Across the front of a mock tank runs a rail that ties the frame's uprights together and holds the edges of the plastic skin. Datum: the hull's centreline.

- Below: four aluminium uprights, welded on. Two are centred at ±510 mm; the outer two end at ±1,530 mm.
- Above: four short aluminium stubs, welded on at ±510 and ±1,310 mm, their feet 30 mm above the uprights' tops.
- Skin on the front face: 4.8 mm tapping screws at ±210, ±630, ±1,050 and ±1,470 mm, at mid-height.
- Side skins: inner faces at ±1,548 mm.
- Wind load: 100 N per metre, from the front.
- It must be light. One per target, 30 a year.

The 30 mm between uprights and stubs suits a standard square tube, 30 x 30 x 2, in 6061-T6, which welds to the other aluminium members.

Wind hardly loads it. Over the 1,020 mm between the middle uprights the moment is 100 × 1.02²/8 = 13 Nm; with 1,960 mm³ that makes 7 MPa, far below the 110 or so that the alloy keeps beside a weld. The 2 mm wall is there for the welds and for the tapping screws to bite in.

The tube is sawn square at 3,070 mm. It covers the outer uprights by 5 mm at each end, for the weld, and stays 13 mm inside the side skins. Eight 3.6 mm pilot holes go through the front wall only. Drilled beforehand, they put the skin's screws in the right place without measuring on site.

The model, in CadQuery:

```python
"""Waist rail, drawn along z with the hull's centreline at z = 0; y is up, and x points to the back."""

import cadquery as cq


def row(count, pitch, middle=0):
    return [middle + (k - (count - 1) / 2) * pitch for k in range(count)]


TUBE = 30
TUBE_WALL = 2
WAIST_ROW = row(8, 420)
PILOT = 3.6
WAIST_HALF = 1535


def box_tube(width, height, wall, length):
    """Square or rectangular tube along z."""
    bore = (
        cq.Workplane("XY")
        .box(width - 2 * wall, height - 2 * wall, length)
        .edges("|Z")
        .fillet(0.5 * wall)
    )
    return cq.Workplane("XY").box(width, height, length).edges("|Z").fillet(1.5 * wall).cut(bore)


pilot_holes = (
    cq.Workplane("YZ", origin=(-TUBE / 2, 0, 0))
    .pushPoints([(0, z) for z in WAIST_ROW])
    .circle(PILOT / 2)
    .extrude(2 * TUBE_WALL)
)

result = box_tube(TUBE, TUBE, TUBE_WALL, 2 * WAIST_HALF).cut(pilot_holes)
```
